We need the hollow shaft that joins a frameless motor's magnets to the cam of a strain wave gear. It turns at 3,000 rpm, carries 1.4 N m steadily and about 1.9 N m at the drive's short peaks, and sees 1.6 N m when the brake slips. A 19 mm output shaft turns slowly inside it.

Measured from the cam's end face: the cam has a 25 mm bore and four M3 threads on a 33 mm circle. A 40 mm bore bearing ends flush with that face, and its inner ring must be trapped without touching the outer. The glued magnet ring, 51 mm in the bore and 15 mm long, starts at 3.5 mm. A brake hub with a 25.05 mm bore seats at 16.5 mm and shares the cam's screws. A 25 x 32 x 4 mm bearing starts at 28 mm. An encoder ring of 23.5 mm bore seats at 36 mm, is held by an M2 set screw, and closes over the end at 38.8 mm. Yearly need: 9,000.

Five neighbours have to run true on one axis, so they all sit on one piece turned from 42CrMo4 bar. Steel also grows with warmth like the bearing rings it carries, and it allows a wall of only 1.2 mm at the encoder ring, or 0.95 mm at the flat there.

The bore is 21 mm, which clears the inner shaft by 1 mm all round. A short 25 mm spigot centres the sleeve in the cam. Next to it a 42 mm nose, 0.5 mm high, bears on the cam and the bearing's inner ring, clear of the outer. The 53 mm collar behind it is the magnets' stop.

At 16.5 mm the sleeve steps down to a journal of 25.01 mm, slightly tight for the rear bearing. Beyond the bearing it tapers by 0.1 mm on the radius. The encoder ring seats on the shoulder at 36 mm, so its gap needs no setting, and a 0.3 mm flat takes the set screw and returns the ring to the same angle. Four 3.4 mm holes let the hub's screws through to the cam.

The part in FreeCAD (millimetres):

```python
"""Large rotor sleeve. The cam's end face lies at z = 58, and z runs from there toward the encoder ring."""

import FreeCAD as App
import Part
from FreeCAD import Vector
from math import cos, hypot, radians, sin

FIT = 0.01
RING_FIT = 0.005  # by which the radius of a seat is tight on a bearing's ring
BOND = 0.025  # glue line
LEAD = 0.5  # lead-in chamfer
EDGE = 0.3  # broken edge
CLEAR = {2: 2.4, 3: 3.4, 4: 4.5, 5: 5.5, 6: 6.6, 8: 8.5}
FLANGE_TOP = 1
BOARD_GAP = 6
ENCODER_GAP = 1.5  # board to magnet ring: a 1 mm read head and 0.5 of air
MOTOR_RING_HIGH, SET_SCREW_ANGLE = 4, 157  # set screws hold both rings, so that the joint can be opened
SHAFT_FLAT, SHAFT_FLAT_LONG = 0.3, 3.6  # for the set screws: each ring goes back at the same angle
SLEEVE_SHOULDER, SLEEVE_LEAD = 0.75, 0.1  # the motor's ring seats on a shoulder of the rotor sleeve
HUB_LAND = 0.5
MAGNET_OVERHANG = 1

# crossed roller bearing and output
race_wide = 15

# strain wave gear, size 25
gear_wide, cup = 10, 21
front, rear = (40, 52, 7), (25, 32, 4)

# motor
rotor_bore, stack_z = 25.5, 62.5
sleeve_bore, sleeve_pilot = 10.5, 12.5
rotor_screws = (16.5, 4, 0, 3, 30)

# brake and encoders
hub_z, hub = 74.5, 11
plate_z, plate = 88.5, 5
motor_lip = (1.2, 0.1)

# levels that follow from the stack
race_z = FLANGE_TOP + 1
web_z = race_z + race_wide
cup_z = web_z + 1
gear_z = cup_z + cup
gear_top = gear_z + gear_wide
front_z = gear_top + 2
sleeve_z = front_z + front[2]
hub_top = hub_z + hub
rear_z = hub_top + HUB_LAND
plate_top = plate_z + plate
board_z = plate_top + BOARD_GAP
sleeve_top = board_z - ENCODER_GAP - sum(motor_lip)
sleeve_flat = SHAFT_FLAT_LONG - sum(motor_lip)
motor_ring_z = board_z - ENCODER_GAP - MOTOR_RING_HIGH


def section(*corners):
    """Half section of a round piece through corners (r, z) or (r, z, chamfer)."""
    points = []
    for k, corner in enumerate(corners):
        r, z = corner[:2]
        if len(corner) == 2:
            points.append(Vector(r, 0, z))
            continue
        for other in (corners[k - 1], corners[(k + 1) % len(corners)]):
            dr, dz = other[0] - r, other[1] - z
            part = corner[2] / hypot(dr, dz)
            points.append(Vector(r + dr * part, 0, z + dz * part))
    return Part.Face(Part.makePolygon(points + points[:1]))


def polar(r, angle, z=0):
    return Vector(r * cos(radians(angle)), r * sin(radians(angle)), z)


def circle_of(screws, z=0):
    r, count, first = screws[:3]
    return [polar(r, first + k * 360 / count, z) for k in range(count)]


def clearance_holes(screws, z, depth):
    direction = Vector(0, 0, 1 if depth > 0 else -1)
    return [Part.makeCylinder(CLEAR[screws[3]] / 2, abs(depth), p, direction) for p in circle_of(screws, z)]


motor_ring_bore = rear[0] / 2 - SLEEVE_SHOULDER
pilot, nose, seat, journal = sleeve_pilot - RING_FIT, front[0] / 2 + 1, rotor_bore - BOND, rear[0] / 2 + RING_FIT
low, collar, ring = sleeve_z - 2, stack_z - MAGNET_OVERHANG, motor_ring_bore - FIT

profile = section(
    (sleeve_bore, low, EDGE), (pilot, low, EDGE), (pilot, sleeve_z), (nose, sleeve_z),
    (nose, sleeve_z + 0.5), (rotor_bore + 1, sleeve_z + 0.5), (rotor_bore + 1, collar), (seat, collar),
    (seat, hub_z, EDGE), (journal, hub_z), (journal, rear_z + rear[2] + LEAD), (journal - SLEEVE_LEAD, motor_ring_z),
    (ring, motor_ring_z), (ring, sleeve_top, EDGE), (sleeve_bore, sleeve_top))
sleeve = profile.revolve(Vector(0, 0, 0), Vector(0, 0, 1), 360)

flat = Part.makeBox(1, rear[0], sleeve_flat, Vector(motor_ring_bore - SHAFT_FLAT, -rear[0] / 2, sleeve_top - sleeve_flat))
flat.rotate(Vector(0, 0, 0), Vector(0, 0, 1), SET_SCREW_ANGLE)

result = sleeve.cut(clearance_holes(rotor_screws, hub_z, sleeve_z - hub_z) + [flat])
Part.show(result)
```
